This wheel turns round a fixed tower, 7 mm in diameter, whose top is the datum. A pin in the tower carries a 10-tooth steel pinion (module 0.4, shift +0.4) that starts 0.3 mm above datum. Your wheel must be fixed to it and pass on 0.4 N m at a servo's stall. The pinion's lower end will be turned to 4.7 mm where it enters your part.

The drive comes from lower down: a 13-tooth pinion, module 0.3, 20°, shift +0.4, on an axis 9 mm away. The ratio is 47:13.

Other gears on that neighbouring axis leave a slot for your teeth from 4.45 to 2.0 mm below datum. Above that slot a pinion of 3.15 mm radius turns on the same axis. A large wheel passes over yours at 2.8 mm above datum.

Speed is 1,080 rpm, in grease. Make 10,000 a year.

The teeth have to run some 3 mm below the tower's top, while the pinion sits above it. The wheel therefore becomes a bell: teeth on the rim, a sleeve over the tower, and a roof that holds the pinion.

The rim is 1.5 mm wide and passes its neighbours with 0.5 mm below and 0.45 mm above. It has 47 teeth of module 0.3 with a shift of -0.4, which suits the driving pinion at 9 mm centres. The sleeve has a 7.6 mm bore, 0.3 mm clear of the tower all round, and is 9.4 mm outside. That leaves 1.15 mm to the pinion beside it.

The roof is 2 mm thick and ends 0.5 mm under the large wheel. Its hole is toothed to match the pinion, so the flanks carry the 0.4 N m. The tips are 0.04 mm tight, and the lead-in is on top, where the pinion is pressed in.

Turned from 16MnCr5 bar, hobbed, broached and case-hardened.

The model, in CadQuery:

```python
"""Second wheel. A bell that reaches down over the tower to the 13-tooth pinion.

The model's z = 0 is the underside of the rim, 3.95 mm below the tower's top. Heights named _Z are above the servo's base.
"""

import math
import cadquery as cq

LEAD_IN = 0.3
EDGE_BREAK = 0.1


class Gear:
    def __init__(self, module, teeth, shift, thinning):
        self.module = module
        self.teeth = teeth
        self.shift = shift
        self.thinning = thinning  # a mesh's backlash is the sum of its two thinnings


FAST_THINNING, SLOW_THINNING = 0.02, 0.01
SECOND_WHEEL = Gear(0.3, 47, -0.4, FAST_THINNING)
SECOND_PINION = Gear(0.4, 10, 0.4, SLOW_THINNING)
PRESSURE_ANGLE = 20
TOPPING = 0.1  # modules off a pinion's tips, which leaves them 0.4 modules wide
ROOT_CLEARANCE = 0.5  # modules by which a wheel's toothed hole stays clear of the hob's fillet on its pinion
END_FLOAT = 0.05  # each pin's gears have four times this in all, and pass their neighbours with 0.45
STUB_PRESS = 0.04
SECOND_WHEEL_Z, SECOND_WHEEL_H = 24.85, 1.5
BELL_D, BELL_BORE, BELL_ROOF = 9.4, 7.6, 2
SECOND_STUB_D = 4.7
TOWER_Z = 28.8
BUSH_FLANGE_H = 0.2
SECOND_Z = TOWER_Z + BUSH_FLANGE_H + 2 * END_FLOAT
BELL_H = SECOND_Z + BELL_ROOF - SECOND_WHEEL_Z


def tip_diameter(gear):
    return gear.module * (gear.teeth + 2 + 2 * gear.shift - (2 * TOPPING if gear.shift > 0 else 0))


def root_diameter(gear):
    return gear.module * (gear.teeth - 2.5 + 2 * gear.shift)


def crest_diameter(gear):
    """Over the inner teeth of the hole that this pinion is pressed into."""
    return root_diameter(gear) + 2 * ROOT_CLEARANCE * gear.module


def flank(gear, tip=None, root=None):
    """One involute flank from root to tip, as (radius, degrees from the middle of the tooth)."""
    pressure = math.radians(PRESSURE_ANGLE)
    base = gear.module * gear.teeth / 2 * math.cos(pressure)
    thickness = gear.module * (math.pi / 2 + 2 * gear.shift * math.tan(pressure)) - gear.thinning
    low, high = (root or root_diameter(gear)) / 2, (tip or tip_diameter(gear)) / 2

    def half_angle(radius):
        roll = math.acos(min(base / radius, 1))
        return math.degrees(thickness / (gear.module * gear.teeth) + math.tan(pressure) - pressure - math.tan(roll) + roll)

    return [(r, half_angle(r)) for r in (low + (high - low) * k / 6 for k in range(7))]


def polar(radius, angle):
    return radius * math.cos(math.radians(angle)), radius * math.sin(math.radians(angle))


def teeth(gear, tip=None, root=None):
    """The toothed outline, with a tooth on +x."""
    side, pitch = flank(gear, tip, root), 360 / gear.teeth
    outline = cq.Workplane("XY").moveTo(*polar(side[0][0], -side[0][1]))
    for middle in (k * pitch for k in range(gear.teeth)):
        rising = [polar(r, middle - a) for r, a in side]
        falling = [polar(r, middle + a) for r, a in reversed(side)]
        outline = (
            outline.spline(rising[1:], includeCurrent=True)
            .threePointArc(polar(side[-1][0], middle), falling[0])
            .spline(falling[1:], includeCurrent=True)
            .threePointArc(polar(side[0][0], middle + pitch / 2), polar(side[0][0], middle + pitch - side[0][1]))
        )
    return outline.close()


def toothed_hole(its_pinion, stub_d, height):
    """It takes the teeth of a pinion's stub: their flanks carry the torque, and their tips are a press fit. The lead-in is at z = 0."""
    crest = crest_diameter(its_pinion) / 2
    lead_in = cq.Solid.makeCone(crest + LEAD_IN, crest - EDGE_BREAK, LEAD_IN + EDGE_BREAK)
    return teeth(its_pinion, tip=stub_d - STUB_PRESS, root=2 * crest).extrude(height).union(cq.Workplane(obj=lead_in))


hole = toothed_hole(SECOND_PINION, SECOND_STUB_D, BELL_ROOF)
wheel = teeth(SECOND_WHEEL).extrude(SECOND_WHEEL_H)
bore = cq.Workplane("XY").circle(BELL_BORE / 2).extrude(BELL_H - BELL_ROOF)
bell = (
    cq.Workplane("XY")
    .circle(BELL_D / 2)
    .extrude(BELL_H)
    .faces(">Z")
    .edges()
    .chamfer(LEAD_IN)
    .union(wheel)
    .cut(bore)
    .cut(hole.rotate((0, 0, 0), (1, 0, 0), 180).translate((0, 0, BELL_H)))
)

result = bell
```
